- Outer cover of a grill's heated lid; 100,000 a year.
- Datum: lid centre, z 0 at the underside of the plate's flange; hinge axis y 141, z 0; mm.
- Heated plate: flange 226 square, 2 thick; rear arms to |x| 70.5. It is held by 2.9 screws from below at (±55, −107.5) and (±49.5, 111), bosses ending at z 4.6, up to 195 °C.
- Parts on the plate's back reach z 20.
- Two fixed knuckles, |x| 25.5 to 48.8, 11.5 radius, rise 17.5 above the axis while the lid swings 178°.
- Hinge pins, 10 mm, with a 13 collar 2 thick at the outer end and a 7 bore for the lid's wires, end at |x| 60 in beds open to the top, and must be kept in.
- Fat drips from the plate's channel at y 141, |x| under 18; nothing may lie under it.
- A stop nose on the plate moves with it: x −50.5 to −57, behind the axis, up to z 5.
- Handle: feet 10 × 19 at (±55, −30), 3.5 screws from inside. Laid flat with food, the lid stands on it with up to 40 N.

The screw bosses sit on metal at up to 195 °C, so the shell is bakelite, in a mineral- or glass-filled grade rated for 200 °C; the common wood-filled grades are good for only about 150 °C. It is compression moulded, parted at its rim, and painted. The wall is 2.4 mm with 2 degrees of draft, and the top is at z 32, which leaves room over the parts on the plate.

At the rear the shell runs on over the hinge, with a walled pocket round the knuckles so that they pass without opening the inside. Ribs 0.3 mm beyond the pins' ends catch their collars and keep them from sliding out, and others cap their beds. Closing the lid with its four screws therefore also completes the hinge.

Between the knuckles a tongue covers the drain channel but ends at y 130, 11 mm short of the drip. Only two narrow cheeks go on beside it.

Under each foot of the handle the wall is 2 mm thicker, and two ribs run on to the front and rear. They spread the 40 N when the lid lies flat.

The model, in CadQuery:

```python
"""Lid shell."""

import cadquery as cq
from math import cos, radians, sin, tan

DRAFT = 2
CORNER = 77  # centre of all the concentric corners, in x and y
PILOT = {2.2: 1.8, 2.9: 2.4, 3.5: 2.9}  # floor of the cored hole for each tapping screw
HINGE_Y = 141
KNUCKLE_R = 11.5
PIN_D = 10
PIN_BORE = 7
PIN_X = 60
NOSE_OUT = 57
NOSE_BACK = 5
LID_HALF, LID_H, LID_FILLET, LID_WALL, LID_RIM_Z = 116, 32, 27, 2.4, 0.5
TAIL_HALF, TAIL_R, TAIL_SLOPE = 73.5, 13, 15
TONGUE_HALF, FORK_W, FORK_END = 24.5, 3.4, 146  # the shell goes on beside the drain channel
TONGUE_END = 130  # behind the channel it ends short and closed, so that the flat lid drips past it
PLATE_T = 2
WINDOW_Y = 119
WINDOW_OUT = 49.5
DRAIN_HALF = 18
LID_SCREWS = [(s * x, y) for s in (-1, 1) for x, y in ((55, -107.5), (49.5, 111))]
SCREW_SINK = 2.6
HANDLE_Y = -30
HANDLE_SPAN = 110
HANDLE_PAD = 2


def block(w, l, z0, z1, r=0, at=(0, 0), draft=DRAFT):
    """A w x l block at z0 that narrows by its draft toward z1."""
    profile = cq.Sketch().rect(w, l)
    if r:
        profile = profile.vertices().fillet(r)
    plane = cq.Plane((at[0], at[1], z0), (1, 0, 0), (0, 0, z1 - z0))
    return cq.Workplane(plane).placeSketch(profile).extrude(abs(z1 - z0), taper=draft)


def span(x0, x1, y0, y1, z0, z1, r=0, draft=DRAFT):
    return block(x1 - x0, y1 - y0, z0, z1, r, ((x0 + x1) / 2, (y0 + y1) / 2), draft)


def both_sides(body):
    return body.mirror("YZ", union=True)


def lid_body(wall):
    r, a, start = TAIL_R - wall, radians(TAIL_SLOPE), CORNER + 10
    crest = (HINGE_Y + r * sin(a), r * cos(a))
    mid = (radians(90) - a) / 2
    tail = (  # the extension over the hinge
        cq.Workplane("YZ")
        .moveTo(*crest)
        .threePointArc((HINGE_Y + r * cos(mid), r * sin(mid)), (HINGE_Y + r, 0))
        .lineTo(start, 0)
        .lineTo(start, crest[1] + (crest[0] - start) * tan(a))
        .close()
        .extrude(TAIL_HALF + 1, both=True)
        .intersect(block(2 * (TAIL_HALF - wall), 4 * HINGE_Y, 0, LID_H))
    )
    tail = (
        tail.edges()
        .filter(lambda e: abs(e.Center().x) > 1 and e.Center().y > start + 1 and e.Center().z > 1)
        .fillet(7 - wall)
        .cut(cq.Workplane("XY").box(4 * HINGE_Y, 4 * HINGE_Y, 2 * LID_RIM_Z))
    )
    half = LID_HALF - wall
    return (
        block(2 * half, 2 * half, LID_RIM_Z, LID_H - wall, half - CORNER)
        .faces(">Z")
        .edges()
        .fillet(LID_FILLET - wall)
        .union(tail)
    )


under, boss_z = PLATE_T + 0.2, SCREW_SINK + PLATE_T
pocket = span(-WINDOW_OUT - 0.3, WINDOW_OUT + 0.3, WINDOW_Y, 2 * HINGE_Y, 0, LID_H, draft=1)
cored = span(1 - DRAIN_HALF, DRAIN_HALF - 1, WINDOW_Y, TONGUE_END - 3, 0, LID_H, draft=1)  # the channel's back covers it

room = (
    lid_body(LID_WALL)
    .cut(span(-WINDOW_OUT - 4.3, WINDOW_OUT + 4.3, WINDOW_Y - 2.5, 2 * HINGE_Y, LID_H, under, draft=1).cut(pocket))  # wall round the knuckles
    .cut(both_sides(span(TONGUE_HALF - FORK_W, TONGUE_HALF, WINDOW_Y - 1, 2 * HINGE_Y, LID_H, under, draft=1)))  # the tongue's cheeks
    .cut(span(-TONGUE_HALF, TONGUE_HALF, WINDOW_Y - 1, TONGUE_END, LID_H, under, draft=1).cut(cored))  # closes the tongue
    .cut(both_sides(span(PIN_X + 0.1, PIN_X + 3, HINGE_Y - 7, HINGE_Y + 14, TAIL_R + 4, PIN_BORE / 2 + 1, draft=1)))  # keeps the pin in
    .cut(both_sides(span(WINDOW_OUT + 3, NOSE_OUT, HINGE_Y - 3.5, HINGE_Y + 14, TAIL_R + 4, under, draft=1)))  # caps the pin's whole bed
)
for x, y in LID_SCREWS:
    room = room.cut(block(8, 12, LID_H, boss_z, 3.9, (x, y + (2 if y > 0 else -2)), 1))
# pads and ribs under the handle
room = room.cut(both_sides(block(26, 44, LID_H - 1, LID_H - LID_WALL - HANDLE_PAD, 10, (HANDLE_SPAN / 2, HANDLE_Y), 30)))
for dx in (-7, 7):
    room = room.cut(both_sides(block(2.4, 100, LID_H - 1, LID_H - LID_WALL - 6, at=(HANDLE_SPAN / 2 + dx, HANDLE_Y))))

notch = (
    pocket
    .cut(span(-TAIL_HALF, TAIL_HALF, CORNER, HINGE_Y - KNUCKLE_R - 2, LID_H, 0, draft=1))
    .cut(span(-TONGUE_HALF, TONGUE_HALF, CORNER, TONGUE_END, LID_H, 0, draft=1))
    .cut(both_sides(span(TONGUE_HALF - FORK_W, TONGUE_HALF, CORNER, FORK_END, LID_H, 0, draft=1)))
)

pin_bed = cq.Workplane("YZ").center(HINGE_Y, 0).circle(PIN_D / 2 + 0.1).extrude(NOSE_OUT + 0.5, both=True)
pilots = (
    cq.Workplane("XY", origin=(0, 0, boss_z))
    .pushPoints(LID_SCREWS)
    .circle(PILOT[2.9] / 2 + 8.5 * tan(radians(0.5)))
    .extrude(8.5, taper=0.5)
)
handle_holes = (
    cq.Workplane("XY", origin=(0, HANDLE_Y, LID_H - LID_WALL - HANDLE_PAD))
    .pushPoints([(-HANDLE_SPAN / 2, 0), (HANDLE_SPAN / 2, 0)])
    .circle(2)
    .extrude(LID_WALL + HANDLE_PAD)
)

shell = (
    lid_body(0)
    .cut(room)
    .cut(notch)
    .cut(span(-NOSE_OUT - 0.6, -TONGUE_HALF - 1, HINGE_Y + 3, 2 * HINGE_Y, 0, NOSE_BACK + 0.3))  # for the nose
    .cut(pin_bed)
    .cut(pilots)
    .cut(handle_holes)
)

result = shell
```
